One piece joins a piston in a slotted 25 mm bore to the carriage above it. Heights are from the bore's axis, lengths from mid-piece.

- It passes a 5 mm slot between heights 11.6 and 17.8. Two shoes, 48 × 6 × 1.2 mm, guide it there. The barrel's top is at 18. A wiper O-ring of 1.78 mm cord lies on it under the carriage, 14.1 mm off centre on both sides, and must not be squeezed.
- A 9 mm band passes through it at height 7.1; a 16 mm band passes over the neck at 24.5. Plastic guides hold both there; they grip the neck's ends between heights 8.4 and 22.4.
- Plastic piston ends push on from 26 to 36.5, over a 19 mm round with flats 17.2 mm apart and its top at 5. Their arms clip together along the piston between them, which needs the same flats.
- A 10 × 4 mm magnet and two 1 mm washers fit in one end.
- Load face at 31, with four M5 on 65 × 25 mm. Each flank has two M4, 38 mm apart at 25.5.
- A cover, 17.7 mm wide, fits along the top. Four M2.5 screws, 12.5 mm off centre at height 26.5, hold it to the end faces, at 55.5.
- 300 N; 15 N m pitch; 1.5 N m roll together with 3 N m yaw; 387 N thrust.
- 3,000 a year.

Carriage, neck, band window and piston core share one section, so an extruded 6063 profile gives them all at once, with no joint in the load path. Milling cuts the piston back to a stub at each end, opens the channel's floor there for the outer band and adds the holes.

The neck is 4 mm thick and 52 mm long. Shoe pockets 0.8 mm deep leave 2.4 mm there. Over 48 mm, a roll of 1.5 N m bends it at 1,500 / 46 = 33 MPa. The yaw of 3 N m, taken wholly as twist, adds 3 × 3,000 / (48 × 2.4²) = 33 MPa of shear. Together they equal about 66 MPa of tension; 6063-T6 yields at 170. The shoes stand 0.4 mm proud, 4.8 mm over both, so aluminium never touches the slot.

The window is 9.8 mm wide, from height 5 to 8.4, and clears the band all round. The carriage's underside is at 19.4, 1.4 mm above the barrel. Two grooves in it reach up to 19.78, which leaves the wiper O-ring its full 1.78 mm. The 18 mm channel along the top leaves the M5 threads only 1 mm of wall on that side. Both stubs have the magnet's seat, so the piece fits either way round.

CAD program (CadQuery, mm):

```python
"""Piston yoke."""

import math
import cadquery as cq

BORE = 25
M2_5 = (2.5, 0.45, 2.05)
M4 = (4, 0.7, 3.3)
M5 = (5, 0.8, 4.2)
CARBIDE_POINT = 140
BODY_HALF = 18
PROFILE_R = 0.4
MAGNET_Z = 14.8  # height of the shoe pockets' middle; the magnet in the stub sits at YOKE_BORE_Z
CARRIAGE_LENGTH, CARRIAGE_W, LOAD_FACE, CARRIAGE_UNDER, CARRIAGE_BEVEL = 117, 33, 31, 19.4, 1.2
END_PLATE_T, CHANNEL_W = 3, 18
YOKE_LENGTH = CARRIAGE_LENGTH - 2 * END_PLATE_T
LOAD_HOLES = (65, 25)
LOAD_THREAD, LOAD_DRILL = 8, 9.5  # depths
FLANK_HOLES, FLANK_HOLE_Z = 38, 25.5
COVER_SCREW_Y = 12.5
COVER_SCREW_Z = 26.5
COVER_THREAD, COVER_DRILL = 6.5, 8
WEB_TOP, WEB_CORNER = 22.4, 3.2
NECK_W, NECK_HALF = 4, 26
PISTON_R, PISTON_FLATS, PISTON_TOP = 12, 17.2, 11.1
WINDOW_W, WINDOW_LOW, WINDOW_HIGH = 9.8, 5, 8.4  # the inner band's way under the neck
STUB_R, STUB_END, STUB_LEAD = 9.5, 36.5, 0.5
YOKE_BORE_D, YOKE_BORE_Z = 8, -2.3
MAGNET_SEAT_D = 10.2
MAGNET_SEAT_DEPTH = 6.3
SHOE_LENGTH = 48
SHOE_W = 6
SHOE_POCKET = 0.8
THREAD_LEAD = 0.3
WIPER_PLAY = 0.1
LOOP_CORD, LOOP_Y = 1.78, 14.1  # the wiper O-ring, along the flanks
LOOP_TOP = BODY_HALF + LOOP_CORD  # it only wipes: squeezed like a seal, it would drag on the barrel


def tan(degrees):
    return math.tan(math.radians(degrees))


def drilled(plane, steps, point=None, mouth=None):
    """The room of a stepped hole that enters the plane against its normal: (diameter, depth) for each step, a drill's point, a 90 degree mouth."""
    outline, top = [(0, 0)], 0
    if mouth:
        top = (mouth - steps[0][0]) / 2
        outline.append((mouth / 2, 0))
    for d, depth in steps:
        outline += [(d / 2, -top), (d / 2, -depth)]
        top = depth
    outline.append((0, -top - (steps[-1][0] / 2 / tan(point / 2) if point else 0)))
    room = cq.Workplane("XZ").polyline(outline).close().revolve(360, (0, 0), (0, 1))
    return cq.Workplane(obj=room.val().moved(plane.location))


def facing(origin, normal):
    return cq.Plane(origin=origin, normal=normal)


def mirrored(half):
    """An outline that is alike on both sides, from its right half."""
    return [*half, *[(-a, b) for a, b in reversed(half)]]


def yoke_profile():
    flank, channel = CARRIAGE_W / 2, CHANNEL_W / 2
    half_length = YOKE_LENGTH / 2
    flats = (
        cq.Workplane("YZ")
        .center(0, PISTON_TOP - BORE / 2)
        .rect(PISTON_FLATS, BORE)
        .extrude(half_length, both=True)
    )
    carriage = (
        cq.Workplane("YZ")
        .polyline(mirrored([
            (NECK_W / 2, WINDOW_HIGH),
            (NECK_W / 2, CARRIAGE_UNDER),
            (flank, CARRIAGE_UNDER),
            (flank, LOAD_FACE - CARRIAGE_BEVEL),
            (flank - CARRIAGE_BEVEL, LOAD_FACE),
            (channel, LOAD_FACE),
            (channel, WEB_TOP),
        ]))
        .close()
        .extrude(half_length, both=True)
    )

    def rounded(edge):
        c = edge.Center()
        return (abs(c.y) < NECK_W / 2 + 0.01 and c.z > 0) or (abs(c.y) > flank - 0.01 and c.z < WEB_TOP)

    window = (
        cq.Workplane("YZ")
        .center(0, (WINDOW_LOW + WINDOW_HIGH) / 2)
        .rect(WINDOW_W, WINDOW_HIGH - WINDOW_LOW)
        .extrude(half_length, both=True)
        .edges("|X")
        .fillet(PROFILE_R)
    )
    loop_z = LOOP_TOP - LOOP_CORD / 2 - WIPER_PLAY
    grooves = (  # grooves keep the wiper O-ring in line
        cq.Workplane("YZ")
        .pushPoints([(LOOP_Y, loop_z), (-LOOP_Y, loop_z)])
        .circle(LOOP_CORD / 2 + WIPER_PLAY)
        .extrude(half_length, both=True)
    )
    bore = (
        cq.Workplane("YZ")
        .center(0, YOKE_BORE_Z)
        .circle(YOKE_BORE_D / 2)
        .extrude(half_length, both=True)
    )
    return (
        cq.Workplane("YZ")
        .circle(PISTON_R)
        .extrude(half_length, both=True)
        .intersect(flats)
        .union(carriage)
        .edges("|X")
        .filter(rounded)
        .fillet(PROFILE_R)
        .cut(window)
        .cut(grooves)
        .cut(bore)
    )


def piston_stub():
    """The stub that a plastic piston end sits on; its flats keep that end's ramp for the inner band uppermost."""
    start = cq.Workplane("YZ", origin=(NECK_HALF, 0, 0))
    flats = start.center(0, WINDOW_LOW - BORE / 2).rect(PISTON_FLATS, BORE).extrude(STUB_END - NECK_HALF)
    return (
        cq.Workplane("YZ", origin=(NECK_HALF, 0, 0))
        .circle(STUB_R)
        .extrude(STUB_END - NECK_HALF)
        .intersect(flats)
        .faces(">X")
        .edges()
        .chamfer(STUB_LEAD)
    )


# the piston is cut back to a stub at each end
cutback = (
    cq.Workplane("XY", origin=(NECK_HALF, 0, CARRIAGE_UNDER - 2 * BORE))
    .box(YOKE_LENGTH, BORE, 2 * BORE, centered=(False, True, False))
    .cut(piston_stub())
)
yoke = yoke_profile().cut(cutback).cut(cutback.mirror("YZ"))

# openings for the outer band
openings = (
    cq.Workplane("XY", origin=(0, 0, BODY_HALF))
    .rarray(2 * NECK_HALF + YOKE_LENGTH, 1, 2, 1)
    .rect(YOKE_LENGTH, CHANNEL_W)
    .extrude(LOAD_FACE)
    .edges("|Z")
    .fillet(WEB_CORNER)
)
yoke = yoke.cut(openings)

for x in (LOAD_HOLES[0] / 2, -LOAD_HOLES[0] / 2):
    for y in (LOAD_HOLES[1] / 2, -LOAD_HOLES[1] / 2):
        yoke = yoke.cut(drilled(facing((x, y, LOAD_FACE), (0, 0, 1)), [(M5[0], LOAD_THREAD), (M5[2], LOAD_DRILL)], CARBIDE_POINT, M5[0] + 2 * THREAD_LEAD))

for side in (1, -1):
    for x in (FLANK_HOLES / 2, -FLANK_HOLES / 2):
        yoke = yoke.cut(drilled(facing((x, side * CARRIAGE_W / 2, FLANK_HOLE_Z), (0, side, 0)), [(M4[0], CARRIAGE_W / 2)], mouth=M4[0] + 2 * THREAD_LEAD))
    pocket = (
        cq.Workplane("XZ", origin=(0, -side * NECK_W / 2, MAGNET_Z))
        .slot2D(SHOE_LENGTH, SHOE_W)
        .extrude(-side * SHOE_POCKET)
    )
    yoke = yoke.cut(pocket)
    for y in (COVER_SCREW_Y, -COVER_SCREW_Y):
        yoke = yoke.cut(drilled(facing((side * YOKE_LENGTH / 2, y, COVER_SCREW_Z), (side, 0, 0)), [(M2_5[0], COVER_THREAD), (M2_5[2], COVER_DRILL)], CARBIDE_POINT, M2_5[0] + 2 * THREAD_LEAD))
    yoke = yoke.cut(drilled(facing((side * STUB_END, 0, YOKE_BORE_Z), (side, 0, 0)), [(MAGNET_SEAT_D, MAGNET_SEAT_DEPTH)], mouth=MAGNET_SEAT_D + 2 * THREAD_LEAD))

result = yoke
```
